The arms of a dancing toy are swung by two 2.8 mm pins that ride on a rotating cam; this part forms the upper wall of their track, so that they are driven both ways. The cam's hub is 6.1 mm thick, has a flat 2.2 mm from the axis, and is cored from the top for a 2.2 mm tapping screw. Measured down from the hub's top, the pins' centres run at 5.0 mm and rise to 2.0 mm over a smooth hump that reaches 100° to each side. The flat lies opposite the hump's crest and runs 2.95 mm down from the hub's top. A gate stub up to 0.5 mm high stands on the hub's top, 1.8 mm from the axis toward the crest. A motor leaves 5.25 mm of radius. An arm slips at 30 mN·m on a 4.4 mm lever. 200,000 a year, greased.

An arm forced by hand pushes its pin up with 30 / 4.4 = 6.8 N, and the cap has to hold that so the arm slips instead. Its lower edge follows the pins' path with 0.25 mm of play, enough for them not to jam between two separate mouldings.

The cap is 10 mm across, just inside the motor's limit. A 1.6 mm roof rests on the hub, and a skirt about 1.9 mm thick hangs from it round the hub. The bore has a flat that matches the hub's, so the hump can only sit over the cam's hump. One screw through the roof holds the cap down. A dimple under the roof, 2 mm wide and 0.5 mm deep, takes the cam's gate stub; without it the cap would sit crooked.

PA6 is tough and slides well under the pins. It is injection moulded, gated on top beside the screw head.

CAD program (FreeCAD, mm):

```python
"""Cam cap. Closes the cam's groove from above, so that a rocker, the lever with an arm's pin, is held both ways and its arm slips both ways.
The top of the cam's hub lies at z = 95, and the hump's crest toward +x."""

from math import atan2, cos, degrees, radians, sin, tan
import FreeCAD as App
import Part
from FreeCAD import Vector

WALL = 1.6
FINE_DRAFT = 0.6
VESTIGE, GATE_DIMPLE = 0.5, 2.0  # what a gate leaves standing, and a dimple that takes it
CLEAR_D = 2.5
SHOULDER_Z = 91.5
ROCKER_LEVER = 4.4
ROCKER_PIN = 2.8
ARM_SWING, HUMP, CAM_D, CAM_HUB, CAM_TOP, CAM_FLAT, CAM_PLAY = 20, 100, 10.0, 6.1, 95.0, 2.2, 0.25
CAM_GATE_R = 1.8  # on the end of the cam's hub
Z = Vector(0, 0, 1)


def polar(r, angle, z=0):
    return Vector(r * cos(radians(angle)), r * sin(radians(angle)), z)


def slope(angle):
    return tan(radians(angle))


def rod(at, way, d, length, draft=0.0):
    """A peg, boss or hole that starts with diameter d and narrows by its draft."""
    if draft:
        return Part.makeCone(d / 2, d / 2 - length * slope(draft), length, Vector(*at), way)
    return Part.makeCylinder(d / 2, length, Vector(*at), way)


def arm_rise(angle):
    """Height of a rocker's pin on the arm cam: a hump that reaches HUMP degrees to each side."""
    low, high = (ROCKER_LEVER * sin(radians(a)) for a in (-ARM_SWING, ARM_SWING))
    return SHOULDER_Z + low + (high - low) * cos(radians(90 * min(abs(angle) / HUMP, 1))) ** 2


def cam_wall(side, gap):
    """All that lies beyond one wall of the cam's groove, for 9 mm: below the rocker's pin, or above it."""
    rings = []
    for r in (CAM_HUB / 2 - 0.1, CAM_D / 2 + 0.4):
        points = []
        for angle in range(-180, 180, 10):
            climb = atan2(arm_rise(angle + 1) - arm_rise(angle - 1), r * radians(2))
            points.append(polar(r, angle - side * degrees(gap * sin(climb) / r), arm_rise(angle) + side * gap * cos(climb)))
        curve = Part.BSplineCurve()
        curve.interpolate(Points=points, PeriodicFlag=True, Parameters=list(range(37)))
        rings.append(curve.toShape())
    return Part.makeRuledSurface(*rings).extrude(Z * (9 * side))


def cam_key(grow):
    """The room above the groove, behind the flat that clocks the cap."""
    floor = arm_rise(180) + ROCKER_PIN / 2 + CAM_PLAY + 0.4 + grow
    return Part.makeBox(CAM_D - CAM_FLAT - grow, 2 * CAM_D, CAM_TOP + 1 - floor, Vector(-CAM_D, -CAM_D, floor))


top = CAM_TOP + WALL
key = cam_key(0.05)

lid = cam_wall(1, ROCKER_PIN / 2 + CAM_PLAY)
lid = lid.fuse(rod((0, 0, CAM_TOP), Z, CAM_D + 1, WALL))
lid = lid.common(rod((0, 0, top), -Z, CAM_D, 9, FINE_DRAFT))
lid = lid.cut(rod((0, 0, CAM_TOP), -Z, CAM_HUB + 0.05, 9, -FINE_DRAFT).cut(key))
lid = lid.fuse(rod((0, 0, CAM_TOP), -Z, CAM_HUB + 0.6, 9).common(key)).removeSplitter()
lid = lid.cut(rod((0, 0, top), -Z, CLEAR_D, WALL))
lid = lid.cut(rod((CAM_GATE_R, 0, CAM_TOP), Z, GATE_DIMPLE, VESTIGE, 10))  # over the cam's gate

result = lid.removeSplitter()
Part.show(result)
```
